Under a power board that carries up to 700 V lies the earthed metal floor of its box, 6.7 mm below. This part covers the floor so that a solder point, a loose strand or a dropped part cannot bridge the two. All places are from the box's front edge and centre line. The board runs from 17 to 146.5 mm. It reaches 28.5 mm either side, but is cut back to 20 mm from 32.5 to 41.5 mm and to 18.5 mm from 101 to 137 mm, to leave the way free to screws in the floor. A metal pedestal of 18 x 42 mm, centred at 57 mm, rises to cool the power module and must stay bare. Two lead openings of 26 x 11 mm are centred at 95.5 and 136.5 mm. Posts 7.6 mm across at their feet stand 24 mm either side at 23, 52 and 142 mm. From 110.5 to 127.5 mm the box's walls stand in to 19.5 mm either side at the floor. The box may reach 85 °C. The need is 4,000 a year.

A flame-retardant polycarbonate film, 0.5 mm thick, stands off several kilovolts, stays flat at 85 °C and takes up little of the 6.7 mm. It is die cut and glued down.

The posts' feet leave 40.4 mm between them, and the walls 39 mm where they stand in. A sheet 37 mm wide drops in with 1.7 mm a side at the posts and 1.0 mm at the walls. But at that width throughout, the board reaches up to 10 mm past it on each side, and a loose strand or a dropped part can still bridge the two there. So I keep 37 mm only at the screws, at the walls that stand in and at the posts at 23 and 142 mm. From 28 to 32 mm and from 42 to 100.5 mm the sheet reaches 28.5 mm either side, as far as the board, and lies 1.0 mm clear of the box's side walls. A notch 8.6 mm wide round each post at 52 mm, open to the long edge and reaching in to 19.7 mm from the centre line, clears the post's foot by half a millimetre. Some floor under the board is still bare: strips of up to 2.2 mm round the feet of the posts at 23 and 142 mm, too narrow to be worth covering, of up to 0.7 mm round those at 52 mm, in the notches, and of up to 1.5 mm beside the screws and at the ends. In their corners these open to 3.7 mm across at most. Over these the board must carry no live metal on its underside. It is 127.5 mm long and ends 1 mm inside the board at each end.

The opening for the pedestal is 19 x 43 mm, half a millimetre clear all round, because film caught under the module would hold it off its cooling face. The two lead openings match those in the floor. The narrowest strip, 3.5 mm, is behind the rear opening, and it keeps the sheet in one piece for handling.

The model, in build123d:

```python
"""Insulating sheet."""

from build123d import *

WINDOW_W, WINDOW_L, WINDOW_R, WINDOWS_AT = 26, 11, 3.5, (164.5, 205.5)  # for the phase plug and the encoder lead
DRIVE_AT = 69
BRIDGE_Y = 57
PEDESTAL = (18, 42)
FILM_T, FILM_W = 0.5, 37
BOARD_HALF = 28.5
POST_X, POST_Y = 24, (23, 52, 142)
WINGS, WING_R, POST_NOTCH_W = [(28, 32), (42, 100.5)], 1, 8.6  # front and rear of the parts that are as wide as the board; their corners; notches round the middle posts
POWER_Y = (17, 146.5)
WINDOWS = [(0, station - DRIVE_AT) for station in WINDOWS_AT]

with BuildPart() as film:
    with BuildSketch():
        with Locations((0, sum(POWER_Y) / 2)):
            RectangleRounded(FILM_W, POWER_Y[1] - POWER_Y[0] - 2, 2)
        for front, rear in WINGS:
            with Locations((0, (front + rear) / 2)):
                RectangleRounded(2 * BOARD_HALF, rear - front, WING_R)
        with Locations((-BOARD_HALF, POST_Y[1]), (BOARD_HALF, POST_Y[1])):  # round the post, and open to the long edge
            SlotCenterToCenter(2 * (BOARD_HALF - POST_X), POST_NOTCH_W, mode=Mode.SUBTRACT)
        with Locations(*WINDOWS):
            RectangleRounded(WINDOW_W, WINDOW_L, WINDOW_R, mode=Mode.SUBTRACT)
        with Locations((0, BRIDGE_Y)):
            RectangleRounded(PEDESTAL[0] + 1, PEDESTAL[1] + 1, 2.5, mode=Mode.SUBTRACT)
    extrude(amount=FILM_T)

result = film.part
```
